A ball deflector swings 16° each way under a fixed aluminium arm, and the yoke is the piece that joins it to its pivot. From the pivot's axis (x right, y rearward), an 18.9 mm plastic journal comes down through a 19 mm hole in the arm, ends 0.3 mm below it, and has two 3.2 mm holes at (−4.5, ±4) for M3 screws put in from below. The deflector's flat roof, 1.2 mm steel, lies right under the yoke, no more than 4 mm below the arm, with M3 clearance holes at (±14.5, −11) and (±14.5, −3). Each ball may throw the deflector upward with 45 N for 1 ms, and this blow must go into the arm, not the journal's screws. A link works in the space beyond x 12 and y 8. One goes into each machine, 1,000 a year.

The upward blow decides the shape: the yoke must be wider than the arm's hole, so that it strikes the arm's underside after 0.3 mm of travel. It is 37 mm wide and 26 mm long, against a hole of 19 mm.

I cut it from 3 mm 5052 sheet. With the 0.3 mm of play it takes 3.3 of the 4 mm allowed. That thickness gives the deflector's four M3 screws a thread, so there are no nuts to reach above. It also takes the countersinks for the journal's screws, 1.8 mm deep. Their heads must be flush, because the roof lies flat against them.

The outline follows the screws, with 4 mm from their centres to the edge. Behind them both sides slant in to a width of 10 mm, which leaves the link its space. The plate is laser-cut, tapped and black anodised, which hardens the face that touches the arm.

The model, in CadQuery:

```python
"""Aim yoke."""

import cadquery as cq

SUNK = 2.24  # head of an ISO 10642 screw, in thread diameters
JOURNAL_FLANGE = 22
YOKE_T, YOKE_EDGE, YOKE_SCREWS = 3, 4, [(x, y) for x in (-14.5, 14.5) for y in (-11, -3)]
JOURNAL_SCREWS, JOURNAL_HOLE = [(-4.5, -4), (-4.5, 4)], 3.2


def both_sides(points):
    """The right half of an outline, closed by its mirror image."""
    return [*points, *[(-x, y) for x, y in points[::-1]]]


(x, front), (_, rear) = YOKE_SCREWS[-2:]
plan = both_sides([(x + YOKE_EDGE, front - YOKE_EDGE), (x + YOKE_EDGE, rear + YOKE_EDGE), (5, JOURNAL_FLANGE / 2)])
yoke = (
    cq.Workplane("XY")
    .polyline(plan)
    .close()
    .extrude(YOKE_T)
    .edges("|Z")
    .fillet(YOKE_EDGE)
    .faces(">Z")
    .workplane(origin=(0, 0, 0))
    .pushPoints(YOKE_SCREWS)
    .hole(3)
    .faces("<Z")
    .workplane(origin=(0, 0, 0))
    .pushPoints(JOURNAL_SCREWS)
    .cskHole(JOURNAL_HOLE, 3 * SUNK, 90)
)

result = yoke
```
